An electromagnetic clutch-brake hangs on a mower's crankshaft, and its housing must be kept from turning without straining its bearing. The part does this from the 4 mm deck plate above, to which it is welded. The housing's arm is 3 mm thick, lies 24 to 27 mm below the deck's underside, and has an opening 18 mm long radially and 6 mm wide, centred 74 mm from the shaft axis. A pulley of 52 mm radius turns between 2 and 22 mm below the deck. The engine sits flat on the deck's upper face. The brake's torque is 4 N m. Damp and belt dust surround it. 600 a year.

The housing has to float, so a plain finger in the arm's opening is enough. At 16 × 4 mm it leaves 1 mm all round, so misalignment puts no side load on the clutch's bearing. The braking itself does: a single finger holds the housing from one side only, and the bearing takes the same 54 N that the finger takes. That is under 2% of the 3 kN that even a thin ball bearing on the clutch's 35 mm sleeve carries. The finger reaches 32 mm down, 5 mm past the arm, so the arm cannot slip off.

The brake pushes with 4 N m / 74 mm = 54 N across the plate's thin side, 25.5 mm below the deck. I widen the root to 28 mm, where that gives 18 MPa. Its shoulders bear on the deck's underside and set the depth. The root still clears the pulley by 8 mm. A tab 3 mm high locates the piece in a slot and ends 1 mm below the engine's seat. It is laser-cut from the deck's own 4 mm S235.

CAD program (CadQuery, mm):

```python
"""Clutch stop."""

import cadquery as cq

PLATE = 4
CLUTCH_STOP = 16
CLUTCH_STOP_ROOT = 28
CLUTCH_STOP_LENGTH = 32


def make_clutch_stop():
    """It takes the brake's torque. The deck's underside is z = 0; its tab ends short of the engine's seat."""
    finger, root = CLUTCH_STOP / 2, CLUTCH_STOP_ROOT / 2
    shoulder = -CLUTCH_STOP_LENGTH / 2
    half = [(finger, PLATE - 1), (finger, 0), (root, 0), (root, -PLATE), (finger, shoulder), (finger, -CLUTCH_STOP_LENGTH)]
    shoulder_edges = cq.selectors.BoxSelector((-root, -PLATE, shoulder - 1), (root, PLATE, shoulder + 1))
    return (
        cq.Workplane("XZ")
        .polyline(half + [(-x, z) for x, z in half[::-1]])
        .close()
        .extrude(PLATE / 2, both=True)
        .edges("|Y")
        .edges(shoulder_edges)
        .fillet(10)
        .faces("<Z")
        .edges("|Y")
        .fillet(3)
    )


result = make_clutch_stop()
```
